- Joins one castor to the underside of a trolley frame.
- Datum: castor's vertical axis and the frame's underside. X runs along the trolley, Y outwards.
- Castor: 135 (X) x 110 mm top plate, with 11 mm holes at 105 x 80 mm for M10 bolts inserted from below. Nobody can reach the nuts from above.
- Frame tubes: inner faces at X = ±74.6 and Y = 58.6 mm. There is no tube on the inboard side.
- Corner post: 32 mm diameter below the frame, at Y = 66.5 and X = +82.5 or -82.5 mm depending on the corner. One part must suit all corners.
- Deck board: 38.1 mm above the datum.
- Load: up to 3.8 kN upwards, if the trolley stands on two diagonal wheels. On a swivel castor it acts 60 mm off the axis, in any direction.
- 6,000 a year.

Three sides can rest against frame tubes, but the inboard side has nothing to hold it. The mount is laser-cut from 4.76 mm S355 plate and laps 10 mm under each tube for welding. Its free edge is bent up into a 28 mm flange, which spans between the two tubes with 0.2 mm of gap at each end. A strip that wide is (28/4.76)² = 35 times stiffer on edge than lying flat.

The bend has a 9 mm inside radius and starts 58 mm from the castor's axis, so the castor's plate bears on flat metal right to its edge.

Four 12.5 mm holes take the pilots of M10 weld nuts, so the bolts can be turned from below alone. Both outer corners are cut away to 20.5 mm radius round the post positions, so one shape fits every corner. A 70 mm window in the middle saves 0.14 kg.

The model, in CadQuery:

```python
"""Castor mount. Origin: on the castor's axis at the plate's underside, 4.76 mm below the frame's underside."""

import cadquery as cq

LENGTH, WIDTH = 1200, 600
RAIL_W = 25.4
SOCKET_D = 34.925
FIT_GAP = 0.2  # at each end of the flange
PLATE_T = 4.76
MOUNT_LAP, MOUNT_R, MOUNT_RELIEF_R, MOUNT_WINDOW_D = 10, 5, 20.5, 70
FLANGE_Y, FLANGE_LAND, FLANGE_R, FLANGE_H = -55, 3, 9, 28  # the mount's stiffening edge
CASTOR_X = 500
CASTOR_Y = 216
BOLT_PITCH_X = 105
BOLT_PITCH_Y = 80
NUT_HOLE_D = 12.5
INNER_X, INNER_Y = LENGTH / 2 - RAIL_W, WIDTH / 2 - RAIL_W
BAY = 2 * (INNER_X - CASTOR_X)  # between end rail and cross member; the castor stands in its middle
SOCKET_X, SOCKET_Y = (LENGTH - SOCKET_D) / 2, (WIDTH - SOCKET_D) / 2


def mount_base():
    """Laps under side rail, end rail and cross member; relieved for a corner post at either hand."""
    relief = (
        cq.Workplane("XY")
        .center(SOCKET_X - CASTOR_X, SOCKET_Y - CASTOR_Y)
        .circle(MOUNT_RELIEF_R)
        .extrude(PLATE_T)
    )
    return (
        cq.Workplane("XY", origin=(0, FLANGE_Y, 0))
        .box(
            BAY + 2 * MOUNT_LAP,
            INNER_Y + MOUNT_LAP - CASTOR_Y - FLANGE_Y,
            PLATE_T,
            centered=(True, False, False),
        )
        .cut(relief)
        .cut(relief.mirror("YZ"))
        .edges("|Z")
        .fillet(MOUNT_R)
        .faces(">Z")
        .workplane(origin=(0, 0, 0))
        .hole(MOUNT_WINDOW_D)
        .faces(">Z")
        .workplane(origin=(0, 0, 0))
        .rarray(BOLT_PITCH_X, BOLT_PITCH_Y, 2, 2)
        .hole(NUT_HOLE_D)
    )


flange = (
    cq.Workplane("YZ")
    .moveTo(FLANGE_Y, 0)
    .lineTo(FLANGE_Y - FLANGE_LAND, 0)
    .tangentArcPoint((-(FLANGE_R + PLATE_T), FLANGE_R + PLATE_T))
    .lineTo(FLANGE_Y - FLANGE_LAND - FLANGE_R - PLATE_T, FLANGE_H)
    .lineTo(FLANGE_Y - FLANGE_LAND - FLANGE_R, FLANGE_H)
    .lineTo(FLANGE_Y - FLANGE_LAND - FLANGE_R, PLATE_T + FLANGE_R)
    .tangentArcPoint((FLANGE_R, -FLANGE_R))
    .lineTo(FLANGE_Y, PLATE_T)
    .close()
    .extrude(BAY / 2 - FIT_GAP, both=True)
)

result = mount_base().union(flange)
```
